- End of a robot's forearm: it carries the tilting tool head between two cheeks and houses its gears in oil.
- Datum: the tilt axis where it crosses the forearm's axis.
- The forearm's flange, 196 × 136 mm, meets it 155 mm behind. Screws can enter only from there, outside a tube of 112 mm that flares to 130 mm at the flange.
- Two gear shafts come in from behind, 56.6 mm to each side and 20 mm low. Each has two taper bearings 17 × 40 × 13.25, held from 108 mm behind, and a needle bearing 16 × 22 × 16 ending at 53 mm.
- The head turns in bearings of 47 and 100 mm outside diameter in one cheek, with a seal of 100 mm. The other cheek has a seal of 105 mm, and a bearing cover closes it at 72 mm.
- In each cheek a gear of 92 mm turns about the tilt axis, 63 to 76 mm out. The 47 mm bearing lies beyond it, from 83 to 98 mm.
- The tool unit swings ±120° between the cheeks. It is 53 mm wide up to 50 mm from the tilt axis, and 50 mm wide beyond.
- Nothing may pass 125 mm to either side.
- Load: 600 N, 205 mm in front of the tilt axis; 150 N m of twist. Tooling below €25,000; 1,500 a year.

This is a gearbox, a bearing bracket and a moving mass at once. Sand-cast A356 in temper T6 gives the hollow shape with 7 mm walls, at a pattern's cost.

The tool unit needs 53 mm, so the slot is 54 mm wide. Its rear is cut back at top and bottom for the swing. Outside the bores its sides stay as cast; there the unit is 50 mm wide and has 2 mm to spare on each side.

Alignment settles the bores. All those of the tilt axis are cut from the cover's side in one set-up, so they shrink on the way in: 107, 105, 100 and 47 mm. Each has its own shoulder and lead-in, and no seal is dragged through a tight seat. The gear shafts' seats are bored from behind.

The 47 mm bearing sits in a boss that reaches 114 mm out, inside the limit.

At the forearm, the load bends the joint with 600 × 0.36 = 216 N m. Four M8 screws, 168 × 100 mm apart, see about 1.1 kN each, and two 6 mm dowels locate the fork.

The model, in build123d:

```python
"""Wrist fork."""

import functools
from collections import namedtuple
from math import acos, atan2, cos, degrees, hypot, radians, sin, sqrt, tan
from types import SimpleNamespace as Sizes
from build123d import *

def polar(radius, angle, centre=(0, 0)):
    return centre[0] + radius * cos(radians(angle)), centre[1] + radius * sin(radians(angle))


def ring(d, count, start=0, centre=(0, 0)):
    """Points on a bolt circle."""
    return [polar(d / 2, start + 360 * k / count, centre) for k in range(count)]


def corners(a, b, centre=(0, 0)):
    """The corners of a rectangle, a by b."""
    return [(centre[0] + i * a / 2, centre[1] + j * b / 2) for i, j in ((1, 1), (-1, 1), (-1, -1), (1, -1))]


CENTRE = [(0, 0)]
DRAFT = 2
STOCK = 3  # on cast faces that are machined
LEAD = 0.5  # lead-in chamfers
PRESS = 0.02  # interference of bearing rings
SNUG = 0.01  # that of the gear shafts' taper bearings, whose preload is set by shims
SHIM = 0.5  # chosen from 0.2 to 0.8 at assembly, to set a bearing's preload or a hypoid mesh
PITCH = {3: 0.5, 4: 0.7, 5: 0.8, 6: 1, 8: 1.25, 10: 1.5, 12: 1.75, 16: 2}
FINE = {10: 1, 12: 0.75, 16: 1.5}  # pitch of oil plugs (DIN 906), buttons and cable glands (EN 60423)
DRILL_POINT = 140
Gear = namedtuple("Gear", "module teeth start end")
DOWEL = Sizes(d=6, length=16, deep=9, slot=10)
WRIST_GEAR = Gear(1.25, 60, 1, 11)  # this gear and its pinion set how far the gear shafts lie from the forearm's axis
WRIST_PINION = WRIST_GEAR._replace(teeth=36)
WRIST_APART = WRIST_GEAR.module * (WRIST_GEAR.teeth + WRIST_PINION.teeth) / 2
ROLL_REAR = (80, 100, 10)
PINION_BEARING, NOSE_BEARING = (17, 40, 13.25), (16, 22, 16)
TILT_TAPER = (20, 47, 15.25)
TILT_SEAL = (85, 100, 9)
CHEEK_SEAL = (85, 105, 10)
FORK = Sizes(r=68, half=98, edge=18, back=155, slot=27, slot_back=54, cover=72, mouth=107, lip=2, boss=(46, 114), wall_at=108, wall_front=72, nose_at=53, room=48, wall=7)
FORK_MARKS = [(-62, (36, 12)), (58, (14, 6))]  # the zero marks of the tilt axis, on the noses of both cheeks
FORK_POCKET = Sizes(at=(38, -38), size=(28, 12), floor=-53)  # low on the nose of the cover's cheek
FORK_DASH = Sizes(at=(107, 3), size=(30, 6), deep=1.5)  # cast into the other cheek
FORK_SCREWS = corners(168, 100)
FORK_DOWELS = [(-50, 54), (20, -60)]
HYPOID = Sizes(teeth=50, starts=3, pitch=3.5, offset=20, pinion=14, addendum=0.9, dedendum=1.1, play=0.02, d=92, inner=62, web=70, back=76, bore=25, bolts=ring(38, 6),
               tip=24, mesh=33, heel=49, collar=(23, 3))
HYPOID.ratio, HYPOID.lead = HYPOID.teeth / HYPOID.starts, HYPOID.starts * HYPOID.pitch
HYPOID.x = sqrt(WRIST_APART**2 - HYPOID.offset**2)
PINIONS = [(HYPOID.x, -HYPOID.offset), (-HYPOID.x, -HYPOID.offset)]
KEEPER = Sizes(d=62, bore=34, thick=4, circle=50, turns=(25, -25))
KEEPERS = [screw for at, turn in zip(PINIONS, KEEPER.turns) for screw in ring(KEEPER.circle, 4, turn, at)]
TRUNNION = 83  # where the two outer taper bearings begin
WRIST_COVER = Sizes(d=130, rim=90, crown=106, bolts=ring(118, 7), scallop=(14, 2), plug=(-42.5, 0))


def belt(*circles):
    """The outline round circles (x, y, r), given anticlockwise."""
    ways = [degrees(atan2(b[1] - a[1], b[0] - a[0]) - acos((a[2] - b[2]) / hypot(b[0] - a[0], b[1] - a[1]))) for a, b in zip(circles, circles[1:] + circles[:1])]
    with BuildSketch() as outline:
        with BuildLine():
            for k, (a, b) in enumerate(zip(circles, circles[1:] + circles[:1])):
                middle = ways[k - 1] + (ways[k] - ways[k - 1]) % 360 / 2
                ThreePointArc(*(polar(a[2], way, a) for way in (ways[k - 1], middle, ways[k])))
                Line(polar(a[2], ways[k], a), polar(b[2], ways[k], b))
        make_face()
    return outline.face()


def patch(x0, x1, y0, y1, r):
    """A rectangle with round corners."""
    return belt((x1 - r, y1 - r, r), (x0 + r, y1 - r, r), (x0 + r, y0 + r, r), (x1 - r, y0 + r, r))


def pad(size, r, centre=(0, 0)):
    return patch(centre[0] - size[0] / 2, centre[0] + size[0] / 2, centre[1] - size[1] / 2, centre[1] + size[1] / 2, r)


def disc(d, centre=(0, 0)):
    return Face(Wire.make_circle(d / 2, Plane((*centre, 0))))


def figure(points):
    """A closed outline through points (x, y), or (x, y, r) where the corner is round."""
    with BuildSketch() as outline:
        with BuildLine():
            Polyline(*(p[:2] for p in points), close=True)
        make_face()
        for p in points:
            if len(p) > 2:
                fillet(outline.vertices().sort_by_distance((*p[:2], 0))[0], p[2])
    return outline.face()


def prism(outline, start, end, plane=Plane.XY):
    with BuildPart() as body:
        extrude(plane.offset(start) * outline, end - start, dir=plane.z_dir)
    return body.part


def drafted(outline, up, down=0, edge=0, plane=Plane.XY):
    """An outline drawn to both sides of its parting plane, with draft and rounded edges."""
    with BuildPart() as body:
        for height, way in ((up, 1), (down, -1)):
            if height:
                half = extrude(outline, height, taper=DRAFT, mode=Mode.PRIVATE).solid()
                if edge:
                    half = half.fillet(edge, half.faces().sort_by(Axis.Z)[-1].edges())
                add(plane * (half if way > 0 else half.mirror(Plane.XY)))
    return body.part


def revolved(points, plane=Plane.XY):
    """A section (r, z) turned about the plane's normal."""
    with BuildPart() as body:
        revolve(plane * (Plane.XZ * figure(points)), Axis(plane.origin, plane.z_dir))
    return body.part


def blend(builder, radius):
    """Rounds the inside corners where the last feature meets the body."""
    fillet(builder.edges(Select.NEW), radius)


Cut = namedtuple("Cut", "kind side level points size depth fine turn", defaults=[False, 0])


def spot(side, level, point=(0, 0)):
    """A place on a face, with z out of the face."""
    k = "XYZ".index(side[1])
    origin = [*point[:k], level, *point[k:]]
    return Plane(origin, x_dir=(0, 1, 0) if k == 0 else (1, 0, 0), z_dir=[int(side[0] + "1") * (i == k) for i in range(3)]).location


def spots(side, level, points):
    return [spot(side, level, point) for point in points]


def pilot_hole(cut):
    """Diameter and full depth of the drill for a hole."""
    if cut.kind == "tap":
        pitch = (FINE if cut.fine else PITCH)[cut.size]
        return round(cut.size - pitch + 0.01, 1), cut.depth + 2 * pitch
    return (round(cut.size, 1) - 0.15, cut.depth + 1) if cut.kind == "ream" else (cut.size, cut.depth)


def cutter(cut):
    """What one feature takes away, about its own place."""
    if cut.kind in ("face", "step"):
        return prism(pad(cut.size[:2], cut.size[2]) if isinstance(cut.size, tuple) else disc(cut.size), 0, cut.depth + LEAD)
    if cut.kind == "slot":
        reach = (cut.size[0] - cut.size[1]) / 2
        return prism(belt(*((*at, cut.size[1] / 2) for at in ring(2 * reach, 2, cut.turn - 90))), -cut.depth, 0)
    r = cut.size / 2
    if cut.kind in ("bore", "sink"):
        return prism(disc(cut.size), -cut.depth, LEAD)
    mouth = [(r, -LEAD), (r + LEAD, 0), (0, 0)] if cut.kind in ("seat", "ream") else [(r, 0), (0, 0)]
    if cut.kind == "seat":
        return revolved([(0, -cut.depth), (r, -cut.depth), *mouth])
    d, deep = pilot_hole(cut)
    tip = [(0, -deep - d / 2 / tan(radians(DRILL_POINT / 2))), (d / 2, -deep)]
    return revolved(tip + {"drill": [], "ream": [(r, -deep)], "tap": [(d / 2, -cut.depth), (r, -cut.depth)]}[cut.kind] + mouth)


def machine(cuts):
    """Takes the features out of the piece that is being built, set-up by set-up."""
    for side in dict.fromkeys(cut.side for cut in cuts):
        tools = [(cut, cutter(cut)) for cut in cuts if cut.side == side]
        add([place * tool for cut, tool in tools for place in spots(side, cut.level, cut.points)], mode=Mode.SUBTRACT)


def dowel_seats(side, level, hole, slot, dowel=DOWEL, deep=DOWEL.deep):
    """A reamed hole for one dowel, and for the other a slot that points at it."""
    line = (spot(side, level, slot).inverse() * spot(side, level, hole)).position
    return [Cut("ream", side, level, [hole], dowel.d, deep), Cut("slot", side, level, [slot], (dowel.slot, dowel.d), deep, turn=degrees(atan2(line.Y, line.X)) - 90)]


ACROSS = Plane.YZ  # outlines in y and z, drawn along x
FORWARD = Plane.XZ  # outlines in x and z, drawn toward -y


@functools.cache
def fork_body():
    boss_r, boss_x = FORK.boss
    with BuildPart() as body:
        add(drafted(belt((0, 0, FORK.r), (FORK.back + 20, 0, FORK.r)), FORK.half, FORK.half, FORK.edge, ACROSS))
        add(prism(figure([(0, FORK.back + 6), (110, FORK.back + 2), (110, 300), (-110, 300), (-110, FORK.back + 2)]), -100, 100), mode=Mode.SUBTRACT)
        add(revolved([(0, FORK.cover + STOCK), (FORK.r + 2, FORK.cover + STOCK, 3), (FORK.r + 20, FORK.half + 1), (0, FORK.half + 1)], ACROSS), mode=Mode.SUBTRACT)  # room for the cover
        add(revolved([(0, -boss_x), (boss_r - 8, -boss_x, 4), (boss_r, 1 - FORK.half), (0, 1 - FORK.half)], ACROSS))
        blend(body, 8)
        add(drafted(belt((-FORK.r + 12, 0, 5), (0, 0, 5)), 0, 29, 2, ACROSS.offset(18 - FORK.half)))  # the rib from the boss to the nose
        blend(body, 2)
        add(drafted(pad(FORK_DASH.size, 2.5, FORK_DASH.at), FORK_DASH.deep, plane=ACROSS.offset(-FORK.half)), mode=Mode.SUBTRACT)
    return body.part


def fork_slot(reach, back=FORK.slot_back):
    """The gap between the cheeks, cut back at top and bottom for the tool unit's swing."""
    return figure([(-reach, -reach), (back + 0.6 * (reach - 30), -reach), (back, -30, 20), (back, 30, 20), (back + 0.6 * (reach - 30), reach), (-reach, reach)])


@functools.cache
def fork_room():
    wall, half = FORK.wall, FORK.half - FORK.wall
    seat_r, seat_floor = TILT_TAPER[1] / 2 - STOCK, 1 - TRUNNION - TILT_TAPER[2]
    with BuildPart() as room:
        add(drafted(patch(40, FORK.back - 8, wall - FORK.r, FORK.r - wall, 14), half, half, 12, ACROSS))
        add(prism(fork_slot(FORK.r, FORK.slot_back + wall), -FORK.slot - wall, FORK.slot + wall, ACROSS), mode=Mode.SUBTRACT)
        add(revolved([(0, -52), (FORK.r - 9, -52), (FORK.r - 9, FORK.cover - 24), (FORK.r + 6, FORK.cover - wall), (FORK.r + 28, FORK.half), (0, FORK.half)], ACROSS), mode=Mode.SUBTRACT)
        add([prism(belt((x, z, 8), (x * 1.2, z * 1.4, 12)), -FORK.back, 25 - FORK.back, FORWARD) for x, z in FORK_SCREWS + FORK_DOWELS], mode=Mode.SUBTRACT)
        add(prism(fork_slot(FORK.r + 4), -FORK.slot, FORK.slot, ACROSS))
        add(revolved([(0, seat_floor), (seat_r, seat_floor, 3), (seat_r, 1 - TRUNNION), (FORK.room, 1 - TRUNNION, 4), (FORK.room, FORK.cover + 2 * STOCK), (0, FORK.cover + 2 * STOCK)], ACROSS))
        add(prism(belt((0, 0, FORK.room - 1), (50, 0, FORK.room - 1)), 3 - TRUNNION, -53, ACROSS))
        add(prism(belt((*PINIONS[1], 33.5), (*PINIONS[0], 33.5), (45, 18, 26), (-45, 18, 26)), -FORK.back - 10, 28 - FORK.back, FORWARD))
        add([prism(belt((x, z, 31), (x * 1.6, z * 2.6, 43)), -FORK.wall_at - STOCK, 20 - FORK.wall_at, FORWARD) for x, z in PINIONS], mode=Mode.SUBTRACT)
        add([prism(disc(PINION_BEARING[1] + 2 * wall, at), 19 - FORK.wall_at, -FORK.wall_front, FORWARD) for at in PINIONS], mode=Mode.SUBTRACT)  # bosses for the pinions' bearings
        add([prism(belt((x, z, 16), (x * 1.7, z, 8)), -FORK.wall_front, 3 - FORK.nose_at, FORWARD) for x, z in PINIONS], mode=Mode.SUBTRACT)
        add([prism(disc(PINION_BEARING[1] - 2 * STOCK, at), -FORK.back, 1.5 - PINION_FLOOR, FORWARD) for at in PINIONS])
        add([prism(disc(NOSE_BEARING[1] + 2, at), -FORK.back, -FORK.nose_at - NOSE_BEARING[2], FORWARD) for at in PINIONS])
        add([prism(disc(NOSE_BEARING[0] + 2, at), -FORK.back, -HYPOID.tip, FORWARD) for at in PINIONS])
        add(prism(disc(18, (51, HYPOID.offset + 1)), 28 - FORK.wall_at, -HYPOID.tip, FORWARD))  # the oil's way to the cover's side
    return room.part


PINION_BEARINGS = [FORK.wall_at - SHIM - PINION_BEARING[2] - k * (PINION_BEARING[2] + HYPOID.collar[1]) for k in (1, 0)]
PINION_FLOOR = PINION_BEARINGS[0] - SHIM
CHEEK_SEAT = FORK.slot + FORK.lip + CHEEK_SEAL[2]
FORK_CUTS = [
    Cut("face", "+Y", FORK.back, CENTRE, (240, 180, 1), 7),
    Cut("step", "+Y", FORK.wall_at, PINIONS, KEEPER.d + 4, STOCK),
    Cut("seat", "+Y", FORK.wall_at, PINIONS, PINION_BEARING[1] - SNUG, FORK.wall_at - PINION_FLOOR),
    Cut("seat", "+Y", FORK.nose_at + NOSE_BEARING[2], PINIONS, NOSE_BEARING[1] - 2 * PRESS, NOSE_BEARING[2]),  # R6, as a drawn cup wants in light metal
    Cut("tap", "+Y", FORK.wall_at, KEEPERS, 5, 14.5),
    Cut("tap", "+Y", FORK.back, FORK_SCREWS, 8, 17),
    *dowel_seats("+Y", FORK.back, *FORK_DOWELS[::-1]),
    Cut("step", "+X", FORK.cover, CENTRE, 2 * FORK.r, STOCK),
    Cut("seat", "+X", FORK.cover, CENTRE, FORK.mouth, FORK.cover - CHEEK_SEAT),  # each seat is smaller than the one before, with a lead-in and a shoulder of its own
    Cut("seat", "+X", CHEEK_SEAT, CENTRE, CHEEK_SEAL[1], CHEEK_SEAL[2]),
    Cut("bore", "+X", FORK.slot + FORK.lip, CENTRE, TILT_SEAL[1] + 2, FORK.lip + 1),
    Cut("seat", "+X", -FORK.slot, CENTRE, TILT_SEAL[1] - PRESS, TILT_SEAL[2] + ROLL_REAR[2]),
    Cut("seat", "+X", 1 - TRUNNION, CENTRE, TILT_TAPER[1] - PRESS, TILT_TAPER[2] + SHIM + 1),
    Cut("sink", "+X", -TRUNNION - TILT_TAPER[2] - SHIM, CENTRE, 38, 2),
    Cut("tap", "+X", FORK.cover, WRIST_COVER.bolts, 5, 15),
    Cut("slot", "-Y", 4 - FORK.r, [FORK_POCKET.at], FORK_POCKET.size, FORK_POCKET.floor + FORK.r - 4),
    *(Cut("slot", "-Y", 1 - FORK.r, [(x, 0)], size, 3, turn=90) for x, size in FORK_MARKS)]

with BuildPart() as fork:
    add(fork_body())
    add(fork_room(), mode=Mode.SUBTRACT)
    machine(FORK_CUTS)

result = fork.part
```
